Eleven soft ribs line the little-finger edge of a prosthetic palm, and a cover must trap their common backing while the ribs stand through it. The palm has a pocket for the cover, 0.85 mm under the skin, from 19 mm ahead of the wrist datum to the palm's front edge, which lies 111 mm ahead beside the little finger and about 117 mm at the lower corner. Within it a well, 1.75 mm under the skin, takes the backing, 0.9 mm thick. That leaves a ledge under the cover's rim, 0.7 mm wide, but none at the front, where the well is open. Seen square to a plane leaning 45° between palm and edge, the pocket's upper side is straight at +13.65 mm, and its lower side curves from −7 at the front through −15.7 to −0.6 near the wrist. The ribs are 3.8 mm wide along the hand at 8.2 mm pitch, the first 108.2 mm ahead of the datum. They start at +12, reach to between +2 and −12.4, lean up to 17°, and stand 0.3 mm above the skin. The little finger's knuckle, 121 mm ahead, needs 9 mm free behind it. The edge rests on tables and meets sweat. Make ten a year.

A table pushes this cover into its pocket, so it can be thin. At 0.8 mm plus a 0.05 mm bond line it fills the pocket's depth and ends level with the skin, while the soft ribs stand proud and touch the table first wherever they reach. Its outline keeps 0.15 mm inside the pocket's, for printing and paint.

Each rib gets its own slot with 0.05 mm of play all round, 3.9 mm wide. Printing and paint can't hold so little, so a slot may come out tight, and its soft rib then squeezes in. That leaves bars of 4.3 mm between most slots, which hold the backing down, but not at its front end. Ahead of the first slot only a bar 1.15 mm wide and some 14 mm long is left. Over an open well it has no ledge to be bonded to, and a snagged sleeve can lift or break it. So the palm's designer is asked to end the well 0.7 mm behind the palm's front, and the ribs' designer to end the backing 0.9 mm behind it. The bar reaches to the palm's front, so it will then cover that 0.7 mm ledge and be bonded down on it. It will lap only 0.25 mm of the backing, too little to trap soft rubber, so the backing's front end is also glued to the well's floor. Well and backing are not shortened yet, and until they are, the bar has no hold, so no cover is to be fitted before. About 1.5 mm of panel closes the slots at their upper ends, so the cover stays one piece. Its front is cut 9.7 mm behind the little finger's knuckle, and slopes forward at the lower corner, beside that finger.

A bead 0.6 mm wide and 0.25 mm high runs just inside the lower edge as a finishing line. It lies beyond the ribs' lower ends and stands only 0.05 mm lower than they do, so it meets the table first when the hand rolls toward the palm, and its paint will wear there.

The panel curves both ways and has eleven leaning slots. Nylon powder printing makes that in PA12 without tooling, and it is painted dark.

The part in CadQuery (millimetres):

```python
"""Edge panel. Dark, with a fine bead inside its lower edge, toward the middle of the palm."""

import math
import cadquery as cq

KNUCKLES = {"index": (-133, -32.5), "middle": (-133.5, -16.5), "ring": (-129, -0.5), "little": (-121, 15.5)}
SEGMENT_W = 12
PALM_ROWS = (
    (-130, -40, 1, -20, 13.5, 24.5, -1, -8, -10.5, 3.2, 2.8, 3.6, 3.2),
    (-117, -41, 0, -20, 14.5, 25, -2, -8, -13.5, 3.2, 2.8, 3.4, 3.2),
    (-104, -42, -3, -19, 16.5, 25.5, -3, -12, -18.5, 3.0, 2.5, 3.0, 3.0),
    (-92, -46, -8, -18, 18.5, 25.5, -4, -24, -27, 2.6, 2.3, 2.5, 2.4),
    (-78, -47.5, -6, -17, 20, 26, -4, -24, -29, 2.4, 2.1, 2.3, 2.1),
    (-62, -46.5, -5, -15, 21, 26, -4, -22, -29, 2.4, 2.0, 2.4, 2.0),
    (-47, -41.5, -4, -11, 22, 26, -4, -18, -27, 2.4, 2.0, 2.5, 2.1),
    (-34, -33.5, -1, -5, 24, 25.5, -2, -10, -23.5, 2.2, 2.0, 2.4, 2.1),
    (-20, -28, 1, 0, 25, 25.5, 0, -3, -21, 2.0, 2.0, 2.3, 2.1),
    (0, -24, 2, 2, 22.5, 25, 1, 1, -20, 1.9, 2.0, 2.2, 2.1))
THENAR_AT, THENAR_R, THENAR_H = (-100.5, -32, -18.5), 10, 2.3
GROOVE_W = 0.6
LIP_AHEAD = 9.7
EDGE_PANEL = ((-121, -7, 0), (-113, -6.5), (-103, -9), (-91, -14.8), (-78, -15.6), (-63, -13.3), (-37, -6), (-25, -0.5), (-18.5, 13.5, 1), (-121, 13.5, 0))
RIB_FIRST, RIB_PITCH, RIB_W, RIB_SLANT, RIB_END = -108.2, 8.2, 3.8, 0.3, 12
RIB_TOPS = (-1, -5.5, -7.8, -12, -12.4, -11.4, -10.2, -7.8, -5.8, -3, 2.2)


def blend(rows, t):
    """The row at t (0 to 1) on curves that pass through the given rows and never overshoot them."""
    steps = [math.hypot(b[0] - a[0], max(abs(v - u) for u, v in zip(a[1:9], b[1:9])) / 2) for a, b in zip(rows, rows[1:])]
    rates = [[(v - u) / h for u, v in zip(a, b)] for a, b, h in zip(rows, rows[1:], steps)]
    slopes = [rates[0], *([2 * p * q / (p + q) if p * q > 0 else 0 for p, q in zip(a, b)] for a, b in zip(rates, rates[1:])), rates[-1]]
    s, k = t * sum(steps), 0
    while k < len(steps) - 1 and s > steps[k]:
        s, k = s - steps[k], k + 1
    f, h = s / steps[k], steps[k]
    return [(1 + 2 * f) * (1 - f) ** 2 * a + f * (1 - f) ** 2 * h * p + f * f * (3 - 2 * f) * b + f * f * (f - 1) * h * q
            for a, b, p, q in zip(rows[k], rows[k + 1], slopes[k], slopes[k + 1])]


def ring(row, count):
    """Evenly spaced points round one section. A row is x; y and z of its -y, top, +y and bottom extremes; and how full its four quarters are (2: an ellipse)."""
    x, y0, z_left, y_top, z1, y1, z_right, y_low, z0, *full = row
    quarters = [(y_low, z_right, y1, z0, full[2], 1), (y_top, z_right, y1, z1, full[1], 0), (y_top, z_left, y0, z1, full[0], 1), (y_low, z_left, y0, z0, full[3], 0)]
    fine = []
    for y, z, wide, high, n, backward in quarters:
        for k in range(60):
            t = math.pi / 2 * ((60 - k) if backward else k) / 60
            r = (abs(math.cos(t)) ** n + abs(math.sin(t)) ** n) ** (-1 / n)
            fine.append((y + (wide - y) * r * math.cos(t), z + (high - z) * r * math.sin(t)))
    fine.append(fine[0])
    run = [0]
    for a, b in zip(fine, fine[1:]):
        run.append(run[-1] + math.dist(a, b))
    points = []
    for k in range(count):
        s = run[-1] * k / count
        i = sum(u <= s for u in run) - 1
        f = (s - run[i]) / (run[i + 1] - run[i])
        points.append(cq.Vector(x, *(a + (b - a) * f for a, b in zip(fine[i], fine[i + 1]))))
    return points


def net(rows, inset=0.0, count=24, steps=14, relief=None):
    """Rings of points on a body, lying inset under its skin; relief(point) raises the skin."""
    rings = [ring(blend(rows, k / (steps - 1)), count) for k in range(steps)]
    out = []
    for k, points in enumerate(rings):
        before, after, moved = rings[max(k - 1, 0)], rings[min(k + 1, steps - 1)], []
        for i, p in enumerate(points):
            way = points[(i + 1) % count] - points[i - 1]
            across, along = cq.Vector(0, way.z, -way.y).normalized(), after[i] - before[i]
            depth = (inset - (relief(p) if relief else 0)) * min(math.hypot(1, along.dot(across) / along.x), 1.8)
            moved.append(p - across * depth)
        out.append(moved)
    return out


def body(rows, inset=0.0, count=24, steps=14, relief=None):
    """The smooth solid along X through the rows."""
    sections = [cq.Edge.makeSpline(points, periodic=True, parameters=list(range(count + 1))) for points in net(rows, inset, count, steps, relief)]
    return cq.Solid.makeLoft([cq.Wire.assembleEdges([section]) for section in sections])


def outline(points, r=0.0):
    """A polygon with rounded corners; a third number gives a corner its own radius."""
    corners = []
    for k, p in enumerate(points):
        here = cq.Vector(*p[:2])
        back, on = (cq.Vector(*points[j % len(points)][:2]) - here for j in (k - 1, k + 1))
        half = back.getAngle(on) / 2
        cut = min((p[2] if len(p) > 2 else r) / math.tan(half), 0.48 * back.Length, 0.48 * on.Length)
        if cut > 0.05:
            inward = (back.normalized() + on.normalized()) * (cut * (1 - math.sin(half)) * math.tan(half) / math.sin(2 * half))
            corners.append([here + back.normalized() * cut, here + inward, here + on.normalized() * cut])
        else:
            corners.append([here])
    line = cq.Workplane("XY").moveTo(corners[-1][-1].x, corners[-1][-1].y)
    for corner in corners:
        line = line.lineTo(corner[0].x, corner[0].y)
        if len(corner) == 3:
            line = line.threePointArc(corner[1], corner[2])
    return line.close().val()


def beside(points, gap, closed=True):
    """The polygon or line that runs gap to the right of the given one."""
    out, count = [], len(points)
    for k, p in enumerate(points):
        pairs = [(points[k - 1], p)] * (closed or k > 0) + [(p, points[(k + 1) % count])] * (closed or k < count - 1)
        normals = [cq.Vector(b[1] - a[1], a[0] - b[0]).normalized() for a, b in pairs]
        move = (normals[0] + normals[-1]) * (gap / (1 + normals[0].dot(normals[-1])))
        out.append((p[0] + move.x, p[1] + move.y, *p[2:]))
    return out


def grown(points, gap):
    """The polygon that lies gap outside the given one."""
    area = sum(a[0] * b[1] - a[1] * b[0] for a, b in zip(points, [*points[1:], points[0]]))
    return [(*p[:2], *(max(r + gap, 0) for r in p[2:])) for p in beside(points, math.copysign(1, area) * gap)]


def ribbon(line, width, r=20):
    """A band along a line."""
    sides = [beside(line, way * width / 2, closed=False) for way in (1, -1)]
    return outline([(*p, 0 if k in (0, len(line) - 1) else r) for side in (sides[0], sides[1][::-1]) for k, p in enumerate(side)])


def prism(wire, plane, near, far):
    """An outline, drawn on a plane, from one height above it to another."""
    base = cq.Workplane(plane).workplane(offset=near)
    return base.add(wire.moved(base.plane.location)).toPending().extrude(far - near)


def turn(point, degrees, about=(0, 0)):
    """A plane point turned anticlockwise."""
    c, s, u, v = math.cos(math.radians(degrees)), math.sin(math.radians(degrees)), point[0] - about[0], point[1] - about[1]
    return about[0] + u * c - v * s, about[1] + u * s + v * c


EDGE = cq.Plane(origin=(0, 0, 0), xDir=(1, 0, 0), normal=(0, *turn((0, 1), 45)))


def thenar(point):
    """The swell at the thumb's root."""
    return THENAR_H * math.exp(-((point - cq.Vector(*THENAR_AT)).Length / THENAR_R) ** 2)


def palm(inset):
    return body(PALM_ROWS, inset, 32, 16, thenar)


def front_edge(ahead):
    """The stepped line (x, y) that keeps so far behind each knuckle, from the thumb's side on."""
    (_, _), (x1, y1), (x2, y2), (x3, y3) = KNUCKLES.values()
    x0, half = KNUCKLES["index"][0] + ahead, SEGMENT_W / 2 + 0.3
    return [(x0, -55), (x0, y1 + half - 3), (x2 + ahead, y2 - half), (x2 + ahead, y2 + half - 3.5), (x3 + ahead, y3 - half), (x3 + ahead, 35)]


def before(ahead, z0=-40, z1=40):
    return prism(outline([*front_edge(ahead), (-140, 35), (-140, -55)], 2), cq.Plane.XY(), z0, z1)


def edge(wire):
    return prism(wire, EDGE, -50, -8)


def edge_outline(gap):
    return edge(outline(grown(EDGE_PANEL, gap), 14))


def rib_slots(gap):
    slots = []
    for k, top in enumerate(RIB_TOPS):
        x = lambda s: RIB_FIRST + k * RIB_PITCH + RIB_SLANT * (s - 5) * min(k / 2, 1)
        slots.append(edge(outline(grown([(x(s) + way * RIB_W / 2, s) for s, way in ((top, -1), (top, 1), (RIB_END, 1), (RIB_END, -1))], gap), 0.8)))
    return slots


EDGE_T = 0.8

bead = edge(ribbon([p[:2] for p in grown(EDGE_PANEL, -1.3)[:8]], GROOVE_W, 14))
bead = bead.intersect(cq.Workplane(obj=palm(-0.25))).cut(cq.Workplane(obj=palm(EDGE_T / 2)))

part = (
    edge_outline(0)
    .intersect(cq.Workplane(obj=palm(0)))
    .cut(cq.Workplane(obj=palm(EDGE_T)))
    .union(bead)
    .cut(before(LIP_AHEAD))
)
for slot in rib_slots(0.05):
    part = part.cut(slot)

result = part
```
